Design the moving lower beak of a singing automaton bird, which opens with each note and has to shut by itself, as nothing pulls it closed. Taking the neck axis at the mouth line as datum, it turns on a 1 mm cross pin 7.5 ahead and 1.3 below; a 1.2 wire on the neck axis pushes up from 2.6 below the mouth line by up to 3; and the fixed upper beak is a half cone from 11.5 to 25 ahead, its radius falling from 3.8 to 0.7. The head has a slot 5.5 wide that reaches 9.6 behind the axis; 60 a year are made for dry rooms, with no money for moulds.

The wire opens the beak by lifting its inner end, so that end must be the heavier one. I carry a bar 5 wide and 2.6 high back to 9 behind the neck axis, 16.5 from the pivot.

The bar behind the pivot has a moment of 215 mm³ × 8.2 = 1,760. The beak and the bar's front end come to about 1,010, so the beak falls shut. The surplus is under 1 g mm in resin, so the pivot hole is an easy 1.2 on the 1 mm pin.

In front, a half cone matches the upper beak but stops 0.7 short of its tip. The bar leaves 0.25 on each side of the slot, and its upper back corner is rounded.

Printing makes bar, cone and pivot hole in one piece without a mould. It is then painted.

The model, in build123d:

```python
"""Large beak. The origin is on the neck axis, 38 below the mouth line; x runs forward and z up."""

import math
from collections import namedtuple
from build123d import *

Bird = namedtuple("Bird", "z stand_d body wing head gape beak_r beak_root beak_tip beak_pivot beak_back beak_w eye_d tail_at tail_droop tail_l tail_w swing")
LARGE = Bird(
    z=306, stand_d=9,
    body=[(-24, -26, -4, 5.5), (-22, -35, 3, 10), (-16, -44, 11, 15.5), (-6, -40, 19.5, 19), (4, -29, 25.5, 20),
          (13, -16, 28.3, 18.5), (21, -6, 28.5, 16.2), (27, -1.5, 27.5, 14.5)],
    wing=[(15, 3, 9, 14.5, 1.5), (10, -11, 15, 15.5, 4), (2, -26, 12, 16, 5), (-7, -38, 2, 15.5, 5), (-15, -45, -13, 14, 4.2),
          (-23, -50, -32, 12, 2.8), (-31, -54, -51, 10.5, 1)],
    head=[(27.4, -14.5, 14.5, 14.5), (33, -14.2, 14.5, 14), (38, -13.5, 14.3, 13.4), (44, -12, 12.8, 11.8), (49, -9, 9.5, 8.8),
          (52.5, -5.2, 5.2, 4.8), (54, -1.3, 1.3, 1.2)],
    gape=38, beak_r=3.8, beak_root=11.5, beak_tip=25, beak_pivot=7.5, beak_back=-9, beak_w=5, eye_d=4,
    tail_at=(-27, -12), tail_droop=0, tail_l=58, tail_w=13, swing=6.4)
BEAK_BAR = 2.6
FINE_PIN = 1


def course(points, radii, closed=False):
    """Lines through the points, with the corners rounded."""
    points, bends = [Vector(*p) for p in points], []
    for k, (p, r) in enumerate(zip(points, radii)):
        if not r:
            bends.append((p, None, p))
            continue
        a, b = (points[k - 1] - p).normalized(), (points[(k + 1) % len(points)] - p).normalized()
        half = math.acos(a.dot(b)) / 2
        bends.append((p + a * (r / math.tan(half)), p + (a + b).normalized() * (r / math.sin(half) - r), p + b * (r / math.tan(half))))
    edges = []
    for k, (start, middle, end) in enumerate(bends):
        if middle is not None:
            edges.append(Edge.make_three_point_arc(start, middle, end))
        following = bends[(k + 1) % len(bends)][0]
        if (closed or k + 1 < len(bends)) and (following - end).length > 1e-6:
            edges.append(Edge.make_line(end, following))
    return Wire(edges)


def upward(wire):
    face = Face(wire)
    return face if face.normal_at().Z > 0 else -face


def outline(points):
    """A sketch from corners (x, y) or (x, y, radius)."""
    return upward(course([p[:2] for p in points], [p[2] if len(p) > 2 else 0 for p in points], closed=True))


def bore(d, at, along=(0, 0, 1), depth=None):
    """A hole from a point, or right through both ways."""
    start = Vector(*at) - Vector(*along) * (0 if depth else 200)
    add(Solid.make_cylinder(d / 2, depth or 400, Plane(start, z_dir=along)), mode=Mode.SUBTRACT)


def beak_pivot(bird):
    return (bird.beak_pivot, 0, bird.gape - BEAK_BAR / 2)


def mandible(bird, z, side, short=0):
    """Half a cone along x, above or below z."""
    profile = outline([(bird.beak_root, 0), (bird.beak_tip - short, 0), (bird.beak_tip - short, 0.7), (bird.beak_root, bird.beak_r)])
    return Pos(0, 0, z) * Solid.revolve(profile, 180, Axis((0, 0, 0), (side, 0, 0)))


bird = LARGE

bar = [(bird.beak_back, -BEAK_BAR), (bird.beak_pivot + 1.2, -BEAK_BAR), (bird.beak_root + 0.5, -1.7), (bird.beak_root + 0.5, 0),
       (bird.beak_back, 0, 0.8)]
with BuildPart() as piece:
    extrude(Pos(0, 0, bird.gape) * (Plane.XZ * outline(bar)), bird.beak_w / 2, both=True)
    add(mandible(bird, bird.gape, -1, 0.7))
    bore(FINE_PIN + 0.2, beak_pivot(bird), (0, 1, 0))

result = piece.part
```
